This piece is one of two main beams in a low load carrier; 400 are needed a year. Positions are from the wheel axle along the carrier, and above the floor. It stands on a floor plate at height 30 and holds 25 mm pivot pins at ±245, height 90, each pressing up with as much as 5 kN. The payload brings in up to 10.4 kN, half at 101 mm to each side of the axle. An 80 mm square motor crosses it at the axle, height 90, with plugs reaching 54 mm forward, and moves 13 mm up and down. Casters sweep 158 mm circles about ±330 up to height 55, less above. A buffer arm, 24 x 12, enters at 82, its underside at 117.4. Cables need a 40 mm hole at 190, height 115, and a bracket is held at 389, heights 137 and 163. Two M12 x 1 sensors screw in at -110, height 130, and at 110, height 116, and a cable duct is held by M4 screws at -125 and 55, height 212. Covers lie above 238.5. Indoor use.

One flat profile can do all of this, so I laser-cut it from 6 mm S355, weld it to the floor plate and paint it. Two tabs on the lower edge locate it in slots.

The motor needs a window open below, 116 wide and up to 149, which leaves nearly 5 mm over the tilted motor at full swing. That makes the bridge above it the weak section: 89.5 mm deep, less a 44 mm hole. If this rail took the whole load, the moment would be 5.2 kN x 144 mm = 749 N m, and the stress about 111 MPa.

The foot ends at 246, 5 mm short of the casters' circles. Above them a tail, 44 mm deep, runs back to 398 for the bracket, tapped M4. The pivot holes see 5,000 / (25 x 6) = 33 MPa. I cut them 0.5 mm small, ream them to 25 H7 after welding and keep them free of paint, or the pins wouldn't go in. Nine 44 mm holes lighten the plate.

CAD program (CadQuery, mm):

```python
"""Side rail. Drawn flat: y is the height above the floor. It bridges the drive motor from pivot to pivot, and its ends are cut back for the casters."""

import math
import cadquery as cq

SIDES = (-1, 1)  # left, right


def corners(x, y, about=(0, 0)):
    """Four points, x and y to each side of a middle; the left pair comes first."""
    return [(about[0] + i * x, about[1] + j * y) for j in SIDES for i in SIDES]


def mirrored(half):
    """A line of points from its right half, which is given from the inside out."""
    return [(-u, v) for u, v in half[::-1]] + half


GROUND_CLEARANCE = 25
BODY_TOP = 240
HOOD_T = 1.5
SIDE_TOP = BODY_TOP - HOOD_T
BASE_T, FRAME_T, WELD_GAP = 5, 6, 0.2
DECK_Z = GROUND_CLEARANCE + BASE_T  # top of the base plate
RAIL_BROW_X = 150
RAIL_KNEE_Z = 125
RAIL_CHIN_Z = 55
RAIL_TAIL = (235, 398, 128, 172)  # it carries a service bracket over the rear caster: root, end, underside, top
MOTOR_WINDOW = (58, 149)  # half width, top
RAIL_WINDOWS, RAIL_WINDOW_D = [(x, 192) for x in (-90, -35, 20, 90)] + [(-155, 160), (155, 180), (-105, 75), (105, 70), (-195, 115)], 44
TAB_L = 30
TAB_H = 4
RAIL_TAB_XS = (-110, 200)
PIVOT_X, PIVOT_Z, PIN_D, ROCKER_SWING = 245, 90, 25, 3
LUG_W = 44
RIB_X = 226
RIB_W = 40
ARM_TOE_H = 22
BUFFER_D, BUFFER_H, BUFFER_X = 20, 15, 82  # one under the toe of the rocker, the arm that carries the motor, and one over it
BUFFER_GAP = round((BUFFER_X + BUFFER_D / 2 + PIVOT_X) * math.tan(math.radians(ROCKER_SWING)), 1)
ARM_Z = DECK_Z + BUFFER_H + BUFFER_GAP  # the rocker's underside
STOP_TAB_W, STOP_TAB_T = 24, 12
STOP_TAB_Z = ARM_Z + ARM_TOE_H + BUFFER_GAP + BUFFER_H
ANGLE_CUBE = 60
TURN_NOSE = 52
STROKE = 60
MODULE = 2.5
PINION_TEETH = 19
RING_GEAR_TEETH = 133
TURN_PINION_X = MODULE * (PINION_TEETH + RING_GEAR_TEETH) / 2
POSTS = corners(110, 170)
CARRIER_Z = 155
CHEEK_H = 20
CHEEK_Z = CARRIER_Z - CHEEK_H
GUIDE_TAIL_D = 54
GUIDE_BELOW = 76
GUIDE_FLANGE = (84, 8)
TURN_FACE_Z = 203
SENSOR_D = 12
SENSOR_LEAD = 3  # each lift sensor switches so far before its end of the stroke
LIFT_SENSOR_AIMS = [(POSTS[-2][0], CHEEK_Z - GUIDE_FLANGE[1] + SENSOR_LEAD, GUIDE_FLANGE[0] / 2), (POSTS[-1][0], CHEEK_Z - GUIDE_BELOW + STROKE - SENSOR_LEAD, GUIDE_TAIL_D / 2)]
LIFT_SENSORS = [(x, z) for x, z, _ in LIFT_SENSOR_AIMS]
MOTOR_CABLE_D = 12  # shielded drag-chain cable, 4 x 2.5 + 2 x 0.5 mm2
CLAMP_TOP = TURN_FACE_Z - TURN_NOSE - ANGLE_CUBE
CLAMP_CABLE_Z = CLAMP_TOP - MOTOR_CABLE_D / 2
GROMMET, GROMMET_AT = (40, 46, 2), (TURN_PINION_X, CLAMP_CABLE_Z + STROKE / 2)  # hole, lips, their thickness; it grips the cables in the right rail
SERVICE_Z = 150
SERVICE_SCREWS = [(389, SERVICE_Z + s * 13) for s in SIDES]
DUCT_X = -35
DUCT_Z = 212
DUCT_SCREW_X = 90
DUCT_SCREWS = [(DUCT_X + s * DUCT_SCREW_X, DUCT_Z) for s in SIDES]
RAIL_TAPS = DUCT_SCREWS + SERVICE_SCREWS


def arch(width, top, radius):
    """An opening with round upper corners that is open below."""
    return cq.Workplane("XY").rect(width, 2 * top).extrude(FRAME_T).edges("|Z").fillet(radius)


RAIL_PIVOTS = [(s * PIVOT_X, PIVOT_Z) for s in SIDES]

foot, end, (root, tail, low, high) = RIB_X + RIB_W / 2, PIVOT_X + LUG_W / 2, RAIL_TAIL
rear = [(foot, DECK_Z), (foot, RAIL_CHIN_Z), (end, RAIL_CHIN_Z + end - foot)]
outline = mirrored(rear) + [(end, low), (tail, low), (tail, high), (root, high), (RAIL_BROW_X, SIDE_TOP), (-RAIL_BROW_X, SIDE_TOP), (-end, RAIL_KNEE_Z)]

rail = (
    cq.Workplane("XY")
    .polyline(outline)
    .close()
    .extrude(FRAME_T)
    .edges("|Z")
    .filter(lambda e: e.Center().y > DECK_Z + 1)
    .fillet(FRAME_T)
    .cut(arch(2 * MOTOR_WINDOW[0], MOTOR_WINDOW[1], 2 * FRAME_T))
)

# slot for the stop tab
rail = (
    rail.pushPoints([(BUFFER_X, STOP_TAB_Z + (STOP_TAB_T + WELD_GAP) / 2)])
    .rect(STOP_TAB_W + WELD_GAP, STOP_TAB_T + WELD_GAP)
    .cutBlind(FRAME_T)
)

# tabs under the lower edge
rail = rail.pushPoints([(x, DECK_Z - TAB_H / 2) for x in RAIL_TAB_XS]).rect(TAB_L, TAB_H).extrude(FRAME_T)

for points, d in (
    (RAIL_WINDOWS, RAIL_WINDOW_D),
    (RAIL_PIVOTS, PIN_D),
    ([GROMMET_AT], GROMMET[0]),
    (LIFT_SENSORS, SENSOR_D),
    (RAIL_TAPS, 4),
):
    rail = rail.pushPoints(points).circle(d / 2).cutBlind(FRAME_T)

result = rail
```
